A drone's body is two 2.5 mm aluminium plates that must stay 62 mm apart, inner face to inner face. Design the post that holds them at 18 places, 1,800 a year.

Both plates have 5.5 mm holes for M5 screws, in line. The screws reach between 8.8 and 11.5 mm past the plate's inner face, depending on what else they hold.

At four of the places the post is also the end stop for a folding arm. The arm's flat side swings in by hand and must come to rest 5 mm from the hole's axis, at mid-height. Expect that knock several times a week, from careless hands. The arm weighs between 7 and 8 kg, with its motors 680 mm from the hinge pin; the post meets it only 40 mm from the pin. The bay sees some damp.

The stop fixes the diameter: a face that rests 5 mm from the axis needs a 10 mm round post. Being round, it needs no aligning when it is screwed down.

I turn fourteen of the posts from 7075 bar and anodise them red. The strong alloy suits M5 threads that hold the body together, but not the arm's knocks on so slim a post. Length is the size that matters, so both ends are faced to 62 mm.

At the four stops 7075 is too weak. An arm whose motors swing in at 1 m/s brings about 3 J; tube, pin and post together give way at some 5.6 kN/mm, measured at the post, so the blow is √(2 × 3 J × 5.6 kN/mm), about 5.8 kN. Across 62 mm that bends the post with up to 90 N m, or 915 MPa. The M5 screws' clamp takes off a quarter at most, and 7075-T6 yields at about 500 MPa. So these four posts are 17-4PH stainless steel of the same size, aged to H900. Being stiffer, they raise the 5.6 kN/mm to some 7.5, and the blow from the same swing to √(2 × 3 J × 7.5 kN/mm), about 6.7 kN. That bends them with up to 104 N m, or 1,060 MPa, and they yield at 1,170 MPa.

The steel posts are turned and tapped before they're aged, and faced 0.03 mm long, since ageing shrinks them by about that much. They stay bare: they stand the damp, and nobody takes them for the red ones. Each weighs 33 g instead of 12. Stainless screws can seize in dry stainless threads, so theirs go in wet with threadlocker.

Each end has an M5 thread 13 mm deep, which takes the longest screw with 1.5 mm to spare. The tapping drill goes 2.4 mm deeper, so about 31 mm in the middle stays solid, just where the arm strikes. Half-millimetre chamfers keep burrs off the plates. Both ends are alike, so it can't be fitted upside down.

The model, in CadQuery:

```python
"""Spacer."""

import cadquery as cq

PITCH = {3: 0.5, 4: 0.7, 5: 0.8, 6: 1, 8: 1.25}  # ISO 261 coarse
LEAD = 0.5  # lead-in chamfers
BAY = 62
SPACER_D = 10  # the four at the arms' stops are 17-4PH steel, aged to H900; the others are 7075


def tapped(part, face, d, depth):
    """A blind thread, drilled three pitches deeper."""
    return (
        part.faces(face)
        .workplane(origin=(0, 0, 0))
        .cboreHole(d - PITCH[d], d, depth, depth + 3 * PITCH[d])
    )


SPACER_THREAD = 13

spacer = (
    cq.Workplane("XY")
    .circle(SPACER_D / 2)
    .extrude(BAY)
    .faces("<Z or >Z")
    .edges()
    .chamfer(LEAD)
)
for face in (">Z", "<Z"):
    spacer = tapped(spacer, face, 5, SPACER_THREAD)

result = spacer
```
